Please design the front plate of a movable pulley unit on a belt rig. Datum: the pulley's axis on the plate's front face; x right, y up.

Behind it lies a 6 mm joint plate, and the two together must be 12 mm thick. A bearing housing comes through from behind with a 37.96 mm spigot at the datum; its four M4 screws arrive from behind on a 47 mm circle, at 0, 90, 180 and 270°. Four M4 screws go in from the front to motor posts at x ±23, y ±23. Three M5 screws go in from the front to a side cheek, at x -57.5 and y 21.5, -35.5 and -92.5.

The next plate starts at x 54.5, and the unit moves 4 mm either way. The deck is about 120 mm below the axis. The belt pulls with 300 N, 28 mm in front of the face. Visible, indoors; one a year.

The total of 12 mm leaves 6 mm for this plate. I mill it from 6061-T6, 107 x 147 mm, and anodise it black because it is on view. Its right edge is at x 44.5, so 10 mm stays open to the next plate and 6 mm at the inner end of the travel.

The 38 mm bore locates the housing with 0.04 mm of play, and a 0.5 mm chamfer leads the spigot in. The housing screws arrive from behind, so their four holes are tapped M4 through the full 6 mm.

The post screws sit in counterbores 4.4 mm deep, which keeps their 4 mm heads below the front. The 1.6 mm left under each head is backed by the joint plate.

The cheek screws are only 5 mm from the plate's end. A round 9.5 mm counterbore would leave a 0.25 mm skin there, so these three run out through the edge as open slots. They are 4.5 mm deep, so the 5 mm heads stand 0.5 mm proud of the front.

CAD program (build123d, mm):

```python
"""Short plate. The pulley's axis is at x = -250.5, y = 0; the front face is z = 0."""

from build123d import *

CLEAR = {2: 2.4, 2.5: 2.9, 3: 3.4, 4: 4.5, 5: 5.5}
SINK = {3: (6, 3.4), 4: (8, 4.4), 5: (9.5, 5.2)}  # counterbores: diameter, depth
EDGE = 0.3  # broken edges
LEAD_IN = 0.5  # chamfers of seats and shaft ends
RIG_X = -56  # middle of the belt
LAP_T = 6
AXIS_Z, PLATE_ABOVE, PLATE_BELOW = 314.5, 30, 117
PLATE_H = PLATE_ABOVE + PLATE_BELOW
CENTRES = 389
AXIS_XS = (RIG_X - CENTRES / 2, RIG_X + CENTRES / 2)
LEFT_END = -313
SHORT_END = -206
RIGHT_END = 177
CHEEK_T = 10
CHEEK_ZS = (222, 279, 336)
CHEEK_SINK = 4.5
CHEEK_XS = (LEFT_END + CHEEK_T / 2, RIGHT_END - CHEEK_T / 2)
SPIGOT_D = 38
HOUSING_PCD = 47
POST_SQUARE = 46


def square(side):
    return [(x * side / 2, y * side / 2) for y in (-1, 1) for x in (-1, 1)]


def shifted(points, x, y=0):
    return [(px + x, py + y) for px, py in points]


POSTS = square(POST_SQUARE)
HOUSING_SCREWS = [(HOUSING_PCD / 2 * x, HOUSING_PCD / 2 * y) for x, y in ((1, 0), (0, 1), (-1, 0), (0, -1))]
CHEEK_SCREWS = [[(x, z - AXIS_Z) for z in CHEEK_ZS] for x in CHEEK_XS]


def plate_blank(x0, x1, thickness, top=0):
    with BuildPart() as plate:
        with BuildSketch(Plane.XY.offset(top)):
            with Locations((x0, -PLATE_BELOW)):
                RectangleRounded(x1 - x0, PLATE_H, 1, align=(Align.MIN, Align.MIN))
        extrude(amount=-thickness)
        chamfer(plate.faces().sort_by(Axis.Z)[-1].edges(), EDGE)
    return plate.part


def cheek_notches(side):
    """Counterbores of the cheek's screws, open to the plate's end."""
    with BuildSketch() as notches:
        with Locations(*shifted(CHEEK_SCREWS[side > 0], side * CHEEK_T / 2)):
            SlotCenterToCenter(CHEEK_T, SINK[5][0])
    return notches.sketch


with BuildPart() as plate:
    add(plate_blank(LEFT_END, SHORT_END, LAP_T))
    with Locations((AXIS_XS[0], 0)):
        Hole(SPIGOT_D / 2)
        with Locations(*POSTS):
            CounterBoreHole(CLEAR[4] / 2, SINK[4][0] / 2, SINK[4][1])
        with Locations(*HOUSING_SCREWS):
            Hole(4 / 2)
    extrude(cheek_notches(-1), amount=CHEEK_SINK, dir=(0, 0, -1), mode=Mode.SUBTRACT)
    with Locations(*CHEEK_SCREWS[0]):
        Hole(CLEAR[5] / 2)
    chamfer(plate.edges().filter_by(GeomType.CIRCLE).filter_by(lambda e: abs(e.radius - SPIGOT_D / 2) < 0.01), LEAD_IN)

result = plate.part
```
